Light-curing resin leaves a plastic reservoir through its floor. This fitting joins the hose inside to the hose outside. Ten are needed a year.

- The floor is polypropylene, 1.8 mm thick, with a 5.3 mm hole. The fitting goes in from inside.
- Inside, a straight step 3 mm high stands 5.7 mm from the hole's axis.
- Both hoses are soft silicone, 3 mm bore and 5 mm outside. The outer one must stay on under light suction, yet pull off by hand for rinsing.
- Outside, from 7.5 mm below the floor, a bracket passes 3.5 mm from the axis.
- Flow is up to 35 ml a minute. The joint must not leak under 170 mm of resin.
- It is rinsed with solvent.

Solvent and a thin threaded neck point to metal, and 303 stainless turns cleanly. Starting from 7/16 inch hexagon bar leaves a 3 mm thick head with no milling. Its flat lies 0.14 mm from the reservoir's step and its corners reach 6.4 mm, so the fitting cannot spin while a nut is tightened outside.

An M5 stud, 7 mm long, fits the 5.3 mm hole. A flat rubber seal goes under the head, round a plain 1.5 mm land. A 3.8 mm relief lets the thread run out. Tightened to 0.2 N m, the stud pulls about 200 N, which is 24 MPa on the relief's 8.2 mm² round the 2 mm bore.

The barbs are 3.8 mm across in a 3 mm hose. Two hold the inner hose. Four hold the outer one without a tie, so it still pulls off, and the hose stays slim enough to pass the bracket.

CAD program (CadQuery, mm):

```python
"""Outlet."""

import math

import cadquery as cq

OUTLET_THREAD = 5
BARB_D, BARB_ROOT, BARB_PITCH, FLOW_D = 3.8, 3.1, 4, 2
OUTLET_AF, OUTLET_HEX, OUTLET_STUD, OUTLET_BARBS = 11.112, 3, 7, 4  # 7/16 inch hexagon bar; the step inside the reservoir keeps it from turning
SEAL_LAND, RELIEF_D, RELIEF_L, THREAD_LEAD = 1.5, 3.8, 1.5, 0.6  # the stud in the tank's floor
INNER_BARBS = 2


def turned(outline):
    """A solid of revolution about z, from its (radius, height) corners."""
    return cq.Workplane("XZ").polyline(outline).close().revolve(360, (0, 0, 0), (0, 1, 0))


def barbs(start, count):
    """The (radius, height) corners of a hose tail, from its root to its tip."""
    corners = [(BARB_ROOT / 2, start)]
    for k in range(count):
        z = start + (k + 0.25) * BARB_PITCH
        corners += [(BARB_ROOT / 2, z), (BARB_D / 2, z + 0.35), (BARB_ROOT / 2, z + 0.75 * BARB_PITCH)]
    return corners


def outlet_ends():
    """The outlet's outside from the hexagon to either tip; z = 0 is the face on the seal, and the stud passes out through the floor."""
    r, relief = OUTLET_THREAD / 2, SEAL_LAND + RELIEF_L
    stud = [(r, 0), (r, SEAL_LAND), (RELIEF_D / 2, SEAL_LAND), (RELIEF_D / 2, relief), (r, relief), (r, OUTLET_STUD - THREAD_LEAD), (r - THREAD_LEAD, OUTLET_STUD)]
    return stud + barbs(OUTLET_STUD, OUTLET_BARBS), [(radius, -z) for radius, z in barbs(OUTLET_HEX, INNER_BARBS)]


outer, inner = outlet_ends()
hexagon = (
    cq.Workplane("XY")
    .polygon(6, OUTLET_AF / math.cos(math.radians(30)))
    .circle(FLOW_D / 2)
    .extrude(-OUTLET_HEX)
)
outlet = turned([(FLOW_D / 2, inner[-1][1]), *inner[::-1], *outer, (FLOW_D / 2, outer[-1][1])]).union(hexagon)

result = outlet
```
